When a load-break switch opens 630 A at 12 kV, the last point of contact on one copper blade of each moving pair is where the arc starts, and the blade must not burn there. The blade is 30 mm wide and 5 mm thick, has edges of 2 mm radius and ends 131 mm from its pivot; the tip piece goes on its trailing edge, and meets a fixed arcing piece that spans 105 to 125 mm from the pivot. The pair of blades passes through slots 23 mm wide, with steel 136 mm from the pivot, and 360 tip pieces are needed a year.

Copper melts at the root of an arc; tungsten soaked with copper wears slowly and still conducts. The piece is pressed and sintered near its final shape, since the material is dear and hard to cut.

It covers the last 20 mm of the blade, from 111 to 131 mm. That laps the fixed arcing piece over about 13 mm. It stands 3 mm proud of the trailing edge, so it is still touching when the copper has left, and takes the arc.

Its back is hollowed to the blade's round edge. This centres it for silver brazing and gives the joint more area than a flat would. It is 5 mm thick, flush with the blade, so it slides on the same faces and adds nothing to the width in the slots. The outer corners have 1 mm radius. How many breaks it lasts is to be tested.

The part in FreeCAD (millimetres):

```python
"""Blade tip."""

import FreeCAD as App
import Part
from FreeCAD import Vector

BLADE_TIP = 132
BLADE_TAIL = 55
BLADE_W = 30
BLADE_T = 5
BLADE_ARC_TIP = (3, 20)


def blade_blank():
    """Round-edged bar, so that the blades ride onto the contacts."""
    start, end = -BLADE_TAIL + 2, BLADE_TIP - 1
    bar = Part.makeBox(end - start, BLADE_T, BLADE_W, Vector(start, -BLADE_T / 2, -BLADE_W / 2))
    return bar.makeFillet(2, [e for e in bar.Edges if e.Length > BLADE_W + 1])


def make_blade_tip():
    """Brazed on the trailing edge of a rear blade of the load-break switch; it parts last, and takes the arc's root."""
    (proud, length), end, edge, half = BLADE_ARC_TIP, BLADE_TIP - 1, -BLADE_W / 2, BLADE_T / 2
    tip = Part.makeBox(length, BLADE_T, proud + 0.4, Vector(end - length, -half, edge - proud))
    corners = [e for e in tip.Edges if e.Length > BLADE_T + 1 and e.CenterOfMass.z < edge]
    return tip.makeFillet(1, corners).cut(blade_blank())


result = make_blade_tip()
Part.show(result)
```
